- Lid over the electronics bay in the top of a survey drone's foam body; 600 a year.
- Datum: centre of the rear edge of the hatch in front of it, at the level of the ledge that both lie on.
- The recess is 123 wide at the front, 117 at 63 behind and 105 at its rear end, 112.5 behind. The ledge is 7.5 wide.
- The top continues the body's curved skin, about 31 above the ledge in front and 26 at the rear.
- Just behind the datum a strip 12 wide and 6 high lies across the ledge, with M3 threads 6.5 behind the datum and 55 to each side.
- Under the body's rear edge is a notch 29 wide that reaches 8.5 further aft.
- An arming button sits on the centre line, 20 behind the datum: barrel 10 across and 14 long, flange 13.
- It must be light, and stay shut in flight.

The lid carries little but its own weight and a button, so it is moulded in EPO foam, parted at its underside. It is 0.5 smaller than the recess all round.

Its middle is a shell 4 thick. The hollow stops 25 short of the rear edge, which leaves a solid land for a glued tongue that hooks into the body's notch. In front, the underside is raised by 6 to clear the threaded strip.

Screws pulled down on foam would crush it. Each screw hole is therefore 5.1 across, to take a 12 long metal spacer that stands on the strip, and a 6 wide counterbore sinks the head below the skin. The spacers must be glued into the foam: a 5.7 wide screw head overlaps it by only 0.3 all round, so it is the glue that holds the lid's front edge down.

The button goes through solid foam between strip and hollow, in a 10.2 hole with a shallow 13.6 seat for its flange.

The model, in FreeCAD:

```python
"""Avionics hatch, drawn from the aircraft's origin: x to the right, y forward, z up.

A station is the distance aft of the nose tip (y = -station). The brief's datum lies at station 522, z = 222.
"""

import math
import FreeCAD as App
import Part
from FreeCAD import Vector

BODY_LENGTH = 1140
HULL = [  # station, half width, belly, crown, widest line, fullness above, fullness below
    (0, 0, 159, 159, 159, 2, 2), (9, 21, 140, 180, 159, 2, 2.1), (20, 34, 130, 192, 159, 2.1, 2.3),
    (50, 57, 116, 210, 160, 2.2, 2.7), (100, 75, 108, 226, 162, 2.4, 3.2), (180, 83, 106, 239, 165, 2.6, 3.7),
    (280, 85, 105, 248, 167, 2.8, 4), (380, 87, 105, 254, 168, 2.9, 4), (480, 87, 108, 254, 170, 2.9, 4),
    (600, 81, 119, 250, 178, 2.9, 3.6), (700, 66, 130, 244, 185, 2.9, 3.2), (800, 53, 140, 238, 189, 2.9, 3),
    (930, 36, 152, 229, 192, 3, 3), (1040, 29, 164, 223, 193, 3, 3), (BODY_LENGTH, 26, 171, 223, 197, 3.2, 3.2)]
HATCH_WALL = 4
BODY_START = 187
BODY_END = 1130
LEDGE_Z = 222
HATCH_GAP = 0.5
HATCH_SPLIT = 522
HATCH_END = 634
REAR_HATCH = [(HATCH_SPLIT, 61, 0), (585, 58, 150), (HATCH_END, 52, 18)]
REAR_HOLLOW = [(553, 53, 10), (609, 48, 10)]
HATCH_SCREW_AT, HATCH_SCREW_X = 528.5, 55
BEARER_WIDTH, BEARER_T, HATCH_SPACER_D, HATCH_SPACER = 12, 6, 5, 12
HATCH_SCREW_Z = LEDGE_Z + BEARER_T + HATCH_SPACER
BUTTON_AT, BUTTON_Z, BUTTON_D = 542, 251, 10
GLUE = 0.1
SIDES = (1, -1)


def block(x0, x1, front, back, z0, z1):
    """A box between two stations."""
    return Part.makeBox(x1 - x0, back - front, z1 - z0, Vector(x0, -back, z0))


def outline(rows, z):
    """A face that is symmetric about the y axis, from rows of (along, half width, corner radius)."""
    corners = [(Vector(half, -along, z), radius) for along, half, radius in rows]
    corners += [(Vector(-half, -along, z), radius) for along, half, radius in reversed(rows)]
    bends = []
    for k, (corner, radius) in enumerate(corners):
        if not radius:
            bends.append((corner, corner, corner))
            continue
        to_last = (corners[k - 1][0] - corner).normalize()
        to_next = (corners[(k + 1) % len(corners)][0] - corner).normalize()
        angle = to_last.getAngle(to_next) / 2
        reach = radius / math.tan(angle)
        middle = corner + (to_last + to_next).normalize() * (radius / math.sin(angle) - radius)
        bends.append((corner + to_last * reach, middle, corner + to_next * reach))
    edges = []
    for k, (start, middle, end) in enumerate(bends):
        edges.append(Part.LineSegment(bends[k - 1][2], start).toShape())
        if corners[k][1]:
            edges.append(Part.Arc(start, middle, end).toShape())
    return Part.Face(Part.Wire(edges))


def span(values, at):
    """The index of the interval of rising values that holds a value."""
    return max(k for k, value in enumerate(values[:-1]) if value <= at)


def hull_row(station):
    """The hull's sizes at a station, on curves that pass through its rows and never overshoot them."""
    knots, at = [math.sqrt(row[0]) for row in HULL], math.sqrt(station)
    k = span(knots, at)
    step = knots[k + 1] - knots[k]
    t, sizes = (at - knots[k]) / step, []
    for column in list(zip(*HULL))[1:]:
        rates = [(b - a) / (v - u) for a, b, u, v in zip(column, column[1:], knots, knots[1:])]
        slopes = [rates[0], *(2 * p * q / (p + q) if p * q > 0 else 0 for p, q in zip(rates, rates[1:])), rates[-1]]
        sizes.append((1 + 2 * t) * (1 - t) ** 2 * column[k] + t * t * (3 - 2 * t) * column[k + 1]
                     + step * t * (1 - t) * ((1 - t) * slopes[k] - t * slopes[k + 1]))
    return sizes


def hull_section(station, inset=0):
    """The hull's outline at a station."""
    half, belly, crown, mid, above, below = hull_row(station)
    points = []
    for way, high, power in ((-1, crown - inset - mid, above), (1, belly + inset - mid, below)):
        turns = [k * math.pi / 200 for k in range(201)]
        fine = [Vector(way * (half - inset) * math.copysign(abs(math.cos(t)) ** (2 / power), math.cos(t)), -station,
                       mid + high * abs(math.sin(t)) ** (2 / power)) for t in turns]
        run = [0]
        for a, b in zip(fine, fine[1:]):
            run.append(run[-1] + (b - a).Length)
        for s in [run[-1] * k / 14 for k in range(14)]:
            i = span(run, s)
            points.append(fine[i] + (fine[i + 1] - fine[i]) * ((s - run[i]) / (run[i + 1] - run[i])))
    curve = Part.BSplineCurve()
    curve.interpolate(Points=points, PeriodicFlag=True, Parameters=[float(k) for k in range(len(points) + 1)])
    return Part.Wire([curve.toShape()])


def hull(front, back, inset=0):
    count = max(round((back - front) / 45), 3)
    sections = [hull_section(front + (back - front) * k / count, inset) for k in range(count + 1)]
    return Part.makeLoft(sections, True, False, False, 8)


def hatch_space(rows, z):
    return outline(rows, z).extrude(Vector(0, 0, 120))


def hatch_hollow(rows):
    return hull(rows[0][0] - 10, rows[-1][0] + 10, HATCH_WALL).common(hatch_space(rows, LEDGE_Z - 1))


def counterbore(x, station, z, radius, bore_radius):
    """A hole down through the hatch, with a wider bore from z upward."""
    hole = Part.makeCylinder(radius, z + 10 - 200, Vector(x, -station, 200))
    return hole.fuse(Part.makeCylinder(bore_radius, 40, Vector(x, -station, z)))


part = hull(BODY_START - 4, BODY_END + 8).common(hatch_space(REAR_HATCH, LEDGE_Z))
part = part.cut(block(-80, 80, HATCH_SPLIT - 1, HATCH_SPLIT + HATCH_GAP, 200, 270))
part = part.cut(hatch_hollow(REAR_HOLLOW))
part = part.cut(block(-80, 80, HATCH_SPLIT - 1, HATCH_SCREW_AT + BEARER_WIDTH / 2 + 0.5, 200, LEDGE_Z + BEARER_T))
for side in SIDES:
    part = part.cut(counterbore(side * HATCH_SCREW_X, HATCH_SCREW_AT, HATCH_SCREW_Z, (HATCH_SPACER_D + GLUE) / 2, 3))
part = part.cut(counterbore(0, BUTTON_AT, BUTTON_Z, BUTTON_D / 2 + GLUE, BUTTON_D / 2 + 1.8))

result = part.removeSplitter()
Part.show(result)
```
